- Job: the fingertip of a gripper, shaped as a langoustine's tail fan with a middle leaf and two on each side. It should reach 20 to 28 mm past its hinge.
- Datum: the hinge axis, x toward the tip, z toward the back.
- Neighbour: a shell 9.8 mm wide and 3.6 high inside, with its rim 2.5 mm past the axis. A 2 x 14 mm pin runs in its ears and is held fast here. Travel -14 to +33 degrees, stopped against the rim.
- Tendon: comes in 3.7 mm below the axis at up to 40 N and ends here in a knot behind a bead 3 mm across and 2.4 long.
- Elastic: a 1 mm cord ends on the back.
- Grip faces: two rubber strips, 13 x 3.5 x 1.5 mm, glued facing the object. They start at x = 9.5, 4.1 either side and 4.3 below the axis, and splay by 9 degrees.
- Load: 3.5 N of grip, or 6.7 N hung on the tip.
- Ten a year.

All the tendon's pull ends in this piece, so its base is built round the knot. The belly rib is 4.9 mm thick, with the bead bearing on its rear face in a pocket 5.6 mm wide. The cheeks beside the pocket carry the leaves.

A lip 9.2 mm wide with a 3.3 mm radius turns inside the neighbour with 0.3 mm of play and takes the pressed pin. The base's front edge is angled to stop at -14 and +33 degrees.

The five leaves are cambered, up to 1.6 mm thick, with a midrib for stiffness. The side leaves overlap and reach nearly 24 mm. They are cut flat at the level of the rubber, and a 1.2 mm ledge on each side gives its strip a full bed for the glue. They are also trimmed at the root to clear the neighbour's rim when shut.

The fan is printed in PETG belly down, so that the layers run along the leaves. Pin hole and tendon eye are drilled and reamed in a jig.

CAD program (build123d, mm):

```python
"""Left fan."""

import math
from build123d import *

WALL = 1.2
PLAY = 0.3
LAP = 2.5
BACK = (7.5, 7.5, 7, 6.4, 5.6, 4.8)  # height of the back over J1 to J6
HALF = (8.2, 8.3, 8.1, 7.3, 7.1, 6.1)  # half the width at J1 to J6
PIN_D = 2
OPEN = (-16, -8, 0, 2, -6, -14)  # bend of J1 to J6 where the back plates butt
SHUT = (8, 17, 31, 35, 39, 33)  # and where the side plates butt, or at J1 the ribs: the last two links hook under what they hold
LEFT, RIGHT = -1, 1
EYE = (8.3, 8.2, 7.3, 6.8, 6.2, 5.2, 3.7)  # tendon under the hinge line, root to fan
EYE_D, EYE_SINK_D, EYE_SINK, RIB_RIM, RIB_FROM, RIB_TO = 1.2, 1.7, 0.15, 1.6, 0.3, 3.3  # belly rib
LIP = ((-1.2, 7), (-2.4, 2), (-2.4, -1.5), (0.2, -7))  # front edge of the lip that slides under the neighbour
BELLY = (None, 19, 18.5, 16.5, 14, 12, 9)  # depth at which the side plates would meet
LASH_X = (None, 4.1, 6, 6, 6, 6, 6)  # where the elastic is tied down
LASH_Y = 1.1
LASH_HOLE = 0.8
FAN_BASE, FAN_FLOOR, FAN_WAIST = 8.5, 5.2, (5.9, 4.6)
FAN_POCKET = 2.8  # half the width of the bead's pocket; the cheeks beside it carry the blades
BLADE_T, BLADE_CROWN, BLADE_HOLLOW = 1.6, 9, 11.5
TELSON = ((0, 2.6), (5, 3.6), (10.5, 4.1), (13.2, 3), (14, 0), (13.2, -3), (10.5, -4.1), (5, -3.6), (0, -2.6))
INNER_BLADE = ((0, 1.8), (6, 3.7), (11.5, 5.1), (14, 4.4), (16.4, 0.8), (18.6, -3), (17.8, -4.6), (12, -3.9), (6, -2.8), (0, -1.8))
OUTER_BLADE = ((0, 1.7), (6, 2.6), (13, 2.9), (17.4, 2.5), (18.8, 0.6), (16.8, -1.8), (12, -2.7), (6, -3), (2, -2.5), (0, -1.7))
FANS = {LEFT: (((5, 0, 4.2), 0, 16, 0), ((5, 4, 2.4), 62, 5, 8), ((4.8, 5.4, -1.8), 86, -5, 9)),
        RIGHT: (((5, 0, 4.2), 0, 0, 0), ((5.4, 3.7, 2.6), 42, -3, 12), ((4.8, 5.4, -0.9), 68, 3, 17))}
SUTURE_X, SUTURE_W, SUTURE_DEEP = 13, 0.7, 0.3  # the seam across each outer blade
LOBE_X, LOBE_L, LOBE_W, LOBE_H = 2.8, 5, 3.2, 0.6  # the lobe at its root
PAD_L = 13
PAD_W = 3.5
LEDGE_T = 1.2
PAD_AT = {LEFT: (9.5, 4.1, -4.3), RIGHT: (9.5, 4.8, -2.4)}  # where a strip starts on its ledge


def section(half, top, bottom):
    """A shell's outline across its length: half an ellipse above the hinge line, and half of another below."""
    turns = [math.radians(a) for a in range(-90, 270, 15)]
    points = [Vector(half * math.cos(t), (top if math.sin(t) > 0 else bottom) * math.sin(t)) for t in turns]
    return Face(Wire([Edge.make_spline(points, periodic=True, parameters=list(range(len(points) + 1)))]))


def hull(rows, ruled=False):
    """A body along x through rows of (x, half width, height, depth)."""
    return Solid.make_loft([(Plane.YZ.offset(x) * section(*sizes)).outer_wire() for x, *sizes in rows], ruled)


def grown(rows, by):
    return [(x, *(size + by for size in sizes)) for x, *sizes in rows]


def rim(bend, z):
    """The point at height z on the neighbour's rim, when the hinge is bent so far."""
    return (LAP - z * math.sin(math.radians(bend))) / math.cos(math.radians(bend)), z


def heel(j):
    """Where the faces for the open stop and the shut stop of hinge j meet."""
    return rim(OPEN[j], LAP * math.sin(math.radians(OPEN[j] + SHUT[j]) / 2) / math.cos(math.radians(SHUT[j] - OPEN[j]) / 2))


def waist(k):
    """Half width and height of segment k at its lashing."""
    return FAN_WAIST if k == 6 else ((HALF[k - 1] + HALF[k]) / 2 + 0.15, (BACK[k - 1] + BACK[k]) / 2 + (0.4 if k == 1 else 0.1))


def knuckle(j, eye, rib=(RIB_FROM, RIB_TO), rib_rim=RIB_RIM):
    """The rounded lip that turns inside the neighbour at hinge j, with the belly rib under it."""
    half, radius = HALF[j] - WALL - PLAY, BACK[j] - WALL - PLAY
    with BuildPart() as part:
        with BuildSketch():
            Ellipse(radius, half + 0.05)
            Rectangle(radius + 1, 2 * half, align=(Align.MAX, Align.CENTER), mode=Mode.INTERSECT)
        revolve(axis=Axis.Y)
        with BuildSketch(Plane.XZ):
            Polygon(*LIP, (rib[1], -7), (rib[1], -1.2), (7, -1.2), (7, 7), align=None)
        extrude(amount=10, both=True, mode=Mode.INTERSECT)
        with BuildSketch(Plane.YZ.offset(rib[0])):
            with Locations((0, -eye / 2 - 0.4)):
                Ellipse(half - 1.1, eye / 2 + rib_rim - 0.4)
        extrude(amount=rib[1] - rib[0])
    return part.part


def pin_hole(x, d):
    return Solid.make_cylinder(d / 2, 24, Plane((x, -12, 0), z_dir=(0, 1, 0)))


def eye_hole(k, front=RIB_FROM, rear=RIB_TO, mouth=EYE_SINK_D):
    """The tendon's eye through a rib, countersunk on both faces, with the tool's way to it; mouth is the rear one's size."""
    bore, sink = EYE_D / 2, EYE_SINK_D / 2
    with BuildPart() as part:
        with BuildSketch(Plane.XY.offset(-EYE[k])):
            Polygon((-LAP, 0), (rear, 0), (rear, mouth / 2), (rear - EYE_SINK, bore), (front + EYE_SINK, bore), (front, sink), (-LAP, sink), align=None)
        revolve(axis=Axis((0, 0, -EYE[k]), (1, 0, 0)))
    return part.part


def lash_holes(k):
    return [Solid.make_cylinder(LASH_HOLE / 2, 4, Plane((LASH_X[k], y, waist(k)[1] - 2))) for y in (-LASH_Y, LASH_Y)]


def blade(outline, outer=False):
    """One leaf of the tail fan: cambered, thinner toward its edges, with a midrib. Its crown lies on the x axis."""
    length = max(x for x, _ in outline)
    with BuildPart() as part:
        with BuildSketch(Plane.YZ.offset(-1)):
            with Locations((0, -BLADE_CROWN)):
                Circle(BLADE_CROWN)
            with Locations((0, -BLADE_T - BLADE_HOLLOW)):
                Circle(BLADE_HOLLOW, mode=Mode.SUBTRACT)
        extrude(amount=length + 2)
        if outer:
            with BuildSketch(Plane.YZ.offset(SUTURE_X)):
                with Locations((0, -BLADE_CROWN)):
                    Circle(BLADE_CROWN + 1)
                    Circle(BLADE_CROWN - SUTURE_DEEP, mode=Mode.SUBTRACT)
            extrude(amount=SUTURE_W, mode=Mode.SUBTRACT)
            with BuildPart():
                with BuildSketch(Plane.XY.offset(-1)):
                    with Locations((LOBE_X, 0)):
                        Ellipse(LOBE_L / 2, LOBE_W / 2)
                extrude(amount=2)
                with Locations((LOBE_X, 0, LOBE_H - BLADE_CROWN)):
                    Sphere(BLADE_CROWN, rotation=(90, 0, 0), mode=Mode.INTERSECT)
        with BuildSketch():
            with BuildLine():
                Spline(*outline)
                Line(outline[-1], outline[0])
            make_face()
        extrude(amount=5, both=True, mode=Mode.INTERSECT)
        with Locations(Pos(3, 0, -0.5) * Rot(0, 90, 0)):
            Cone(0.95, 0.6, (SUTURE_X - 0.5 if outer else length - 3.5) - 3, align=(Align.CENTER, Align.CENTER, Align.MIN))
    return part.part


def pad_places(side):
    """The middles of a fan's two ledges, with z toward what it holds."""
    x, y, z = PAD_AT[side]
    return [Pos(x, hand * y, z) * Rot(0, 0, hand * FANS[side][2][3]) * Pos(PAD_L / 2, 0, 0) * Rot(180, 0, 0) for hand in (1, -1)]


side = LEFT

deep = BELLY[6]
rows = [(1.5, HALF[5] - 0.9, BACK[5] - 0.9, deep), (3.5, HALF[5] - 0.3, BACK[5] - 0.35, deep), (LASH_X[6], *FAN_WAIST, deep), (FAN_BASE + 0.5, FAN_WAIST[0] - 0.3, FAN_WAIST[1] - 0.3, deep)]
room = grown([(FAN_FLOOR, 4.6, 2.8, deep), (LASH_X[6] - 0.5, *FAN_WAIST, deep), (LASH_X[6] + 0.8, *FAN_WAIST, deep), (FAN_BASE + 1, 4.2, 3.2, deep)], -WALL)
telson, *sides = [Pos(*at) * Rot(0, 0, spread) * Rot(0, -rise, 0) * Rot(-roll, 0, 0) for at, roll, rise, spread in FANS[side]]
with BuildPart() as half:
    for place, outline in zip(sides, (INNER_BLADE, OUTER_BLADE)):
        add(place * blade([(x, -y) for x, y in outline], outline is OUTER_BLADE))
    split(bisect_by=Plane.XY.offset(PAD_AT[side][2]))
    with BuildSketch(Plane(pad_places(side)[0])):
        SlotOverall(PAD_L, PAD_W)
    extrude(amount=-LEDGE_T)
    split(bisect_by=Plane(Rot(0, 90 - SHUT[5], 0)).offset(LAP + 0.1))
with BuildPart() as part:
    add(hull(rows))
    with BuildSketch(Plane.XZ):
        with BuildLine():
            Polyline((FAN_BASE, 0), (FAN_BASE - 1.5, 8), rim(OPEN[5], 8), heel(5), rim(SHUT[5], -3.6))
            SagittaArc(rim(SHUT[5], -3.6), (FAN_BASE, 0), -1.3)
        make_face()
    extrude(amount=12, both=True, mode=Mode.INTERSECT)
    add([knuckle(5, EYE[6], (RIB_FROM, FAN_FLOOR)), telson * blade(TELSON), half.part, half.part.mirror(Plane.XZ)])
    with BuildPart(mode=Mode.SUBTRACT):
        add(hull(room, ruled=True))
        Box(3 * FAN_BASE, 2 * FAN_POCKET, 2 * deep, mode=Mode.INTERSECT)
    add([pin_hole(0, PIN_D), eye_hole(6, rear=FAN_FLOOR, mouth=EYE_D), *lash_holes(6)], mode=Mode.SUBTRACT)

result = part.part
```
